A gear motor of about 80 kg hangs on this plate, which holds its pinion in mesh with the axle gear of a rail cart. From the motor's axis: the reducer has a 130 mm pilot 4 high and eight M10 threads on a 165 circle. Four pillars, 40 in diameter and tapped M16, stand at ±160 sideways, at 25 above and 85 below. The axle is 190 below, with a 140 mm hub passing the plate; its 230 mm gear and the 170 mm pinion run 15 and 13 mm from the plate and need covering on this side. Peak tooth force is 15.8 kN. The mesh is set at assembly. 20 a year.

One flat plate can be bracket, mesh adjuster and most of the guard. I laser-cut it from 15 mm S235, drill the reducer's eight 11 mm holes in a jig, drill and tap four M8 threads in the skirt and mill the 130 pilot bore, since that bore locates the pinion.

The pillar holes are vertical slots, 17.5 wide, with 4 mm of travel each way. The gears push apart along them with 15.8 x tan 20° = 5.7 kN, and the 15.8 kN itself acts across them, where the bolts have play too. The four clamped M16 bolts hold both, 16.8 kN together, by friction: in class 10.9, at 100 kN each and a friction of 0.1, they grip with 40 kN. Ears of 32 radius surround the slots.

Below, the outline runs down as a skirt to 258 under the motor's axis. It covers the mesh and the upper part of the axle gear; alone, it leaves the lowest 47 mm of the gear open on this side. That misses the brief, and a hand under the cart can reach the teeth. So the skirt has four M8 threads, 110 to each side and 205 and 240 under the motor's axis. They take a cover, which I ask of the travel drive's designer: 3 mm steel, 280 wide, from the axle's height down to 310 under the motor's axis, level with the cart's underside. Its recess of 77 radius clears the hub, and it is screwed on from the motor's side once the plate is in place, with M8x16 screws that end 2 mm short of the plate's other face. It shuts this side only: from straight below, a hand can still reach the teeth, so the cart must be switched off at its main isolator before anyone reaches under it. The cover is a piece of its own and isn't in the model below; without it the brief is missed, and the cart mustn't run. A notch, open at the bottom, clears the hub by 7 mm, so the plate can be lowered over the axle. The cover shuts the notch under the hub, and comes off before the plate is lifted out.

CAD program (FreeCAD, mm):

```python
"""Motor plate. Its slots set the gears' mesh, and its skirt covers the mesh and the upper part of the axle gear on the motor's side, with threads for a cover over the rest."""

import FreeCAD as App
import Part
from FreeCAD import Vector
from math import acos, atan2, cos, hypot, pi, sin

ENDS = (-1, 1)
inside_r = 8
flange_d = 350
axle_z = flange_d / 2
module = 5
gear_teeth = 44
pinion_teeth = 32
hub_d = 140
motor_z = axle_z + module * (gear_teeth + pinion_teeth) / 2
motor_plate_t = 15
motor_plate_r = 110
pillar_ear_r = 32
pillar_x = 160
pillar_z = (25, -85)
pillar_bolt = (16, 40)
mesh_travel = 4
guard_leg = 270
guard_skirt, guard_gap = (140, -250), 7
cover_thread, cover_x, cover_z = 8, 110, (-205, -240)  # M8, drawn at its full diameter: for the cover over the axle gear's lowest part
reducer_pilot, reducer_bolt, reducer_bolts, reducer_pcd = (130, 4), (10, 30), 8, 165  # flange 200
CLEAR = {5: 5.5, 6: 6.6, 8: 9, 10: 11, 12: 13.5, 16: 17.5}


def point(x, y):
    return Vector(x, y, -motor_plate_t / 2)


def prism(edges):
    return Part.Face(Part.Wire(edges)).extrude(Vector(0, 0, motor_plate_t))


def slot(x, y, separation, width):
    """A slot along y, with its centre at x, y."""
    h, r = separation / 2, width / 2
    return prism([
        Part.Arc(point(x + r, y + h), point(x, y + h + r), point(x - r, y + h)).toShape(),
        Part.LineSegment(point(x - r, y + h), point(x - r, y - h)).toShape(),
        Part.Arc(point(x - r, y - h), point(x, y - h - r), point(x + r, y - h)).toShape(),
        Part.LineSegment(point(x + r, y - h), point(x + r, y + h)).toShape(),
    ])


def hole(x, y, r):
    return Part.makeCylinder(r, motor_plate_t, point(x, y))


pillars = [(pillar_x, pillar_z[1]), (pillar_x, pillar_z[0]), (-pillar_x, pillar_z[0]), (-pillar_x, pillar_z[1])]
reducer_angles = [(2 * k + 1) * pi / reducer_bolts for k in range(reducer_bolts)]
reducer_holes = [(reducer_pcd / 2 * cos(a), reducer_pcd / 2 * sin(a)) for a in reducer_angles]

ears, skirt = [(*at, pillar_ear_r) for at in pillars], [(e * guard_skirt[0], guard_skirt[1], inside_r) for e in ENDS]
# The outline is a band round these circles (x, y, radius), listed anticlockwise
circles = [*ears[:2], (0, 0, motor_plate_r), *ears[2:], *skirt]
normals = [atan2(b[1] - a[1], b[0] - a[0]) - acos((a[2] - b[2]) / hypot(b[0] - a[0], b[1] - a[1])) for a, b in zip(circles, circles[1:] + circles[:1])]


def on(circle, angle):
    return point(circle[0] + circle[2] * cos(angle), circle[1] + circle[2] * sin(angle))


outline = []
for k, circle in enumerate(circles):
    arrive, leave = normals[k - 1], normals[k]
    middle = arrive + (leave - arrive) % (2 * pi) / 2
    outline.append(Part.Arc(on(circle, arrive), on(circle, middle), on(circle, leave)).toShape())
    outline.append(Part.LineSegment(on(circle, leave), on(circles[(k + 1) % len(circles)], leave)).toShape())
plate = prism(outline)

cuts = [slot(0, axle_z - motor_z - guard_leg / 2, guard_leg, hub_d + 2 * guard_gap)]
cuts += [slot(x, y, 2 * mesh_travel, CLEAR[pillar_bolt[0]]) for x, y in pillars]
cuts.append(hole(0, 0, reducer_pilot[0] / 2))
cuts += [hole(x, y, CLEAR[reducer_bolt[0]] / 2) for x, y in reducer_holes]
cuts += [hole(e * cover_x, z, cover_thread / 2) for e in ENDS for z in cover_z]

result = plate.cut(cuts)
Part.show(result)
```
